A toy vacuum truck throws paper scraps up a sloping chute into its bin. This part closes one side of the chute, and below the floor keeps side air out of the nozzle. x runs back from the front edge of the floor's opening, y up from the floor's top, in mm.
- Floor: 2 thick, opening 17.7 long, and a slot of 8.3 × 2.2 at x 26, for a 2 × 6 screw from below.
- Table: at y −9. Stay at least 1.5 above it.
- Two chute plates, up to 2.15 thick and 36 long, lean back 45 degrees, with middles at (13.4, 11.4) and (22.5, 6.4). Each brings an 8 mm tab at its middle.
- Room: x −5 to 47, up to y 36, except for a 2 mm axle that crosses at (35.8, 6.5).
- Loads are light: scraps and finger pressure.
- 40,000 a year; each truck takes one per side.

The cheek has to follow the chute above the floor and fill the opening below it. That is a flat outline, so it is laser-cut from 2 mm plywood.

Below the floor a skirt 17.5 mm long passes through the opening and ends at y −7, 2 mm above the table. Its lower corners are rounded. Shoulders before and behind it rest on the floor and set that height. A slit tab at x 26 takes the screw from below.

Above, the front edge rises at 45 degrees, parallel to the chute. It stands 2.5 mm outside the front plate, so the corner between them is covered. The cheek is 24 mm high and ends at x 32. The last few millimetres of the rear plate stand free behind it.

Two slots, 8.3 × 2.2 mm and tilted with the chute, locate both plates and so fix the width of the air way between them.

CAD program (OpenSCAD, mm):

```openscad
// Inlet cheek. Flat: x back from the inlet's front edge, y up from the floor. Two of them close the chute's sides, down to the nozzle's skirts.

$fn = 96;

T = 2;
CORNER_R = 2.5;
TAB = 8;
TAB_UNDER = 0.3;           // the tab ends under the face, so that the head clamps the thinnest sheet too
TAB_LEAD = 0.6;            // its corners are cut off, to find the slot
SLOT_PLAY = 0.2;
END_PLAY = 0.3;
SLIT_W = 1.3;
SLIT_ROOM = 0.6;
LONG = 6;
INLET_L = 17.5;
CHUTE_LEAN = 45;
BAFFLE_L = 36;
LIP = 5;                   // the rear baffle and the cheeks reach so far under the floor, 2 above the table; the front stays open
// from the inlet's front edge
CHEEK_AHEAD = 3;
CHEEK_BACK = 32;
CHEEK_H = 24;
CHEEK_TAB = 26;
CHUTE_WAY = [sin(CHUTE_LEAN), cos(CHUTE_LEAN)];     // back and up
CHUTE_FACE = [-CHUTE_WAY.y, CHUTE_WAY.x];
BAFFLE_FEET = [[T * CHUTE_WAY.y, -T], [INLET_L, 0] - CHUTE_WAY * ((T + LIP) / CHUTE_WAY.y)];
BAFFLE_MIDDLES = [for (foot = BAFFLE_FEET) foot + CHUTE_WAY * (BAFFLE_L / 2) + CHUTE_FACE * (T / 2)];
EPS = 0.01;

brow = [CHEEK_H * CHUTE_WAY.x / CHUTE_WAY.y - CHEEK_AHEAD, CHEEK_H];

// A tab on the edge at the origin, pointing along x.
module tab(length = TAB, through = T) {
    tip = through - TAB_UNDER;
    half = length / 2;
    polygon([
        [-EPS, -half], [tip - TAB_LEAD, -half], [tip, TAB_LEAD - half],
        [tip, half - TAB_LEAD], [tip - TAB_LEAD, half], [-EPS, half]
    ]);
}

// The slit for the tab's screw.
module slit(screw = LONG, through = T) {
    translate([through - screw - SLIT_ROOM, -SLIT_W / 2])
        square([screw + SLIT_ROOM, SLIT_W]);
}

// Slots for tabs, lying along the way given in degrees.
module slots(places, way, length = TAB) {
    for (place = places)
        translate(place)
            rotate(way)
                square([length + END_PLAY, T + SLOT_PLAY], center = true);
}

module outline() {
    // above the floor
    hull() {
        translate([-CHEEK_AHEAD, 0])
            square([CHEEK_AHEAD + CHEEK_BACK, EPS / 1000]);
        translate([CHEEK_BACK - CORNER_R, CHEEK_H - CORNER_R])
            circle(CORNER_R);
        translate([brow.x + CORNER_R * tan((90 - CHUTE_LEAN) / 2), CHEEK_H - CORNER_R])
            circle(CORNER_R);
    }
    // through the inlet
    hull() {
        for (x = [CORNER_R, INLET_L - CORNER_R])
            translate([x, CORNER_R - T - LIP])
                circle(CORNER_R);
        translate([0, -1])
            square([INLET_L, 1 + EPS]);
    }
}

linear_extrude(T)
    difference() {
        union() {
            outline();
            translate([CHEEK_TAB, 0]) rotate(-90) tab();
        }
        translate([CHEEK_TAB, 0]) rotate(-90) slit();
        slots(BAFFLE_MIDDLES, 90 - CHUTE_LEAN);
    }
```
